Screwed end to end along a router's beam, these toothed bars guide nothing but take the feed force of a 30-tooth helical pinion: normal module 1.25, 20° pressure angle, left-handed 19.53° helix, teeth 24.5 mm wide, 125 mm of travel a turn. Each bar covers 250 mm of travel and rests on a ledge, against an upright face with M6 threads 8 mm above the ledge, at 62.5 and 187.5 mm from the bar's nominal start, and a fitter may add one 6 mm dowel at 32 mm. At stall the pinion pulls with 1,950 N, presses down with 750 N and pushes sideways with 690 N; the pinion's height is set on the machine, wood dust falls on the teeth, and 6,000 bars are needed a year.

A turn of 125 mm over 30 teeth is a pitch of 4.167 mm, so 250 mm holds exactly 60 pitches and the bars can follow one another in step. Each end is milled along the middle of a tooth gap, at the helix angle, and 0.15 mm short. The fitter can then set the joint to pitch instead of butting the bars.

The bar is bright C45, 20 × 20 mm, sawn and drilled, and its right-handed teeth are milled with a form cutter. It is left unhardened because heat would bend a long bar toothed on one side; the cost is faster wear.

Two M6 screws at about 9 kN each hold 2 × 9 × 0.12 = 2.2 kN by friction, above the 1.95 kN pull. Their heads sink into 6.5 mm counterbores, and 3.7 mm of steel remains between counterbore and tooth roots. The dowel hole is 5.7 mm, which leaves stock for reaming on the beam.

The model, in CadQuery:

```python
"""Rack. Along x, teeth up; right-hand teeth, and ends milled along a gap so that racks follow each other in pitch."""

import math
import cadquery as cq

CLEAR = {2.5: 2.7, 3: 3.4, 4: 4.5, 5: 5.5, 6: 6.6}
PRESSURE_ANGLE = 20
RACK_MODULE = 1.25
HELIX = 19.53
PINION_TEETH = 30
PINION_PITCH_D = RACK_MODULE * PINION_TEETH / math.cos(math.radians(HELIX))
RACK_W, RACK_H = 20, 20
RACK_L = 250
RACK_END_GAP = 0.15  # each end is milled this much short, so that a joint can be set to pitch
RACK_PITCH = math.pi * PINION_PITCH_D / PINION_TEETH
RACK_GAPS = round(RACK_L / RACK_PITCH) + 1
RACK_HOLES, RACK_DOWEL, RACK_HOLE_HEIGHT, RACK_DOWEL_D = (62.5, 187.5), 32, 8, 5.7
RACK_HOLE_CHAMFER = 0.5
RACK_COUNTERBORE_D, RACK_COUNTERBORE = 11, 6.5


def lean(height, angle):
    return height * math.tan(math.radians(angle))


RACK_ENDS = (RACK_END_GAP, RACK_L - RACK_END_GAP)

skew, slope = lean(RACK_W / 2, HELIX), math.tan(math.radians(PRESSURE_ANGLE)) / math.cos(math.radians(HELIX))
line = RACK_H - RACK_MODULE
gap = [(side * (RACK_PITCH / 4 + h * slope), line + h) for side, h in ((-1, -1.25 * RACK_MODULE), (1, -1.25 * RACK_MODULE), (1, RACK_MODULE), (-1, RACK_MODULE))]
cutter = cq.Solid.extrudeLinear(
    cq.Wire.makePolygon([cq.Vector(x - skew, -RACK_W / 2, z) for x, z in gap], close=True),
    [],
    cq.Vector(2 * skew, RACK_W, 0),
)
gaps = cq.Compound.makeCompound([cutter.moved(cq.Location(cq.Vector(k * RACK_PITCH, 0, 0))) for k in range(RACK_GAPS)])

rack = (
    cq.Workplane("XY")
    .polyline([(x - skew, -RACK_W / 2) for x in RACK_ENDS] + [(x + skew, RACK_W / 2) for x in RACK_ENDS[::-1]])
    .close()
    .extrude(RACK_H)
    .cut(gaps)
)
rack = (
    rack.copyWorkplane(cq.Workplane("XZ", origin=(0, -RACK_W / 2, 0)))
    .pushPoints([(x, RACK_HOLE_HEIGHT) for x in RACK_HOLES])
    .cboreHole(CLEAR[6], RACK_COUNTERBORE_D, RACK_COUNTERBORE)
    .pushPoints([(RACK_DOWEL, RACK_HOLE_HEIGHT)])
    .hole(RACK_DOWEL_D)
)
rack = rack.faces(">Y").edges("%CIRCLE").chamfer(RACK_HOLE_CHAMFER)

result = rack
```
